A small brushed motor drives each wheel of a toy robot, and this gear takes the power off its shaft. The shaft is 2.0 mm across, knurled, and stands 5.0 mm out of the motor's face, where a boss 6 mm across takes up the first 1.6 mm. It drives a nylon wheel of 34 teeth, module 0.5, 20 degree pressure angle and profile shift -0.3, at 11.5 mm centre distance; that wheel's face lies from 2.4 to 4.8 mm off the motor, and the step-down is 34:12. The motor gives at most 1.4 N mm and turns at up to 9,000 rpm both ways, in grease. 100,000 a year.

The ratio fixes 12 teeth at module 0.5. So few teeth would be undercut at the root unless the profile is shifted by at least (17 - 12) / 17 = 0.29, so I shift it by +0.3. That matches the wheel's -0.3 and keeps the 11.5 mm centre distance. The gear is 7.3 mm over its tips.

Load is small: 1.4 N mm / 3 mm = 0.5 N on a tooth. Speed matters more, so I use acetal, which runs quietly and wears little against nylon.

The gear is 3.0 mm long. Pressed on flush with the shaft's end, it covers the wheel's whole face with some to spare and stays 0.4 mm off the motor's boss. The bore is 1.95 mm, so the knurl bites into it, and 1.55 mm of plastic between bore and tooth root takes the press fit. It is injection moulded with a pin gate in the back face, which keeps the teeth clean.

The part in FreeCAD (millimetres):

```python
"""Pinion. z = 0 is the end flush with the shaft's end; z runs toward the motor, whose face is at z = 5."""

import math
import FreeCAD as App
import Part
from FreeCAD import Vector

MODULE = 0.5
SHIFT = 0.3
BACKLASH = 0.1
PINION_TEETH = 12
WHEEL_FACE = 2.4
GEAR_PIN = 2


def polar(length, angle):
    return Vector(length * math.cos(math.radians(angle)), length * math.sin(math.radians(angle)), 0)


def involute(teeth, shift, addendum=1):
    """A spur gear's outline with a tooth on x; 20 degree pressure angle."""
    r, pressure = MODULE * teeth / 2, math.radians(20)
    base, root, tip = r * math.cos(pressure), r - (1.25 - shift) * MODULE, r + (addendum + shift) * MODULE
    roll = lambda a: math.tan(a) - a
    width = MODULE * (math.pi / 2 + 2 * shift * math.tan(pressure)) - BACKLASH / 2
    half = lambda at: math.degrees(width / (2 * r) + roll(pressure) - roll(math.acos(min(base / at, 1))))
    radii = (root, (root + tip) / 2, tip)
    edges = []
    for k in range(teeth):
        angle = 360 * k / teeth
        lower, upper = [[polar(at, angle + way * half(at)) for at in radii] for way in (-1, 1)]
        edges.append(Part.Arc(*lower).toShape())
        edges.append(Part.LineSegment(lower[-1], upper[-1]).toShape())
        edges.append(Part.Arc(*reversed(upper)).toShape())
        edges.append(Part.LineSegment(upper[0], polar(root, angle + 360 / teeth - half(root))).toShape())
    return Part.Face(Part.Wire(edges))


part = involute(PINION_TEETH, SHIFT).extrude(Vector(0, 0, WHEEL_FACE + 0.6))
bore = Part.makeCylinder(GEAR_PIN / 2 - 0.025, 10, Vector(0, 0, -5))      # the shaft's knurl bites here; it is drawn plain

result = part.cut(bore)
Part.show(result)
```
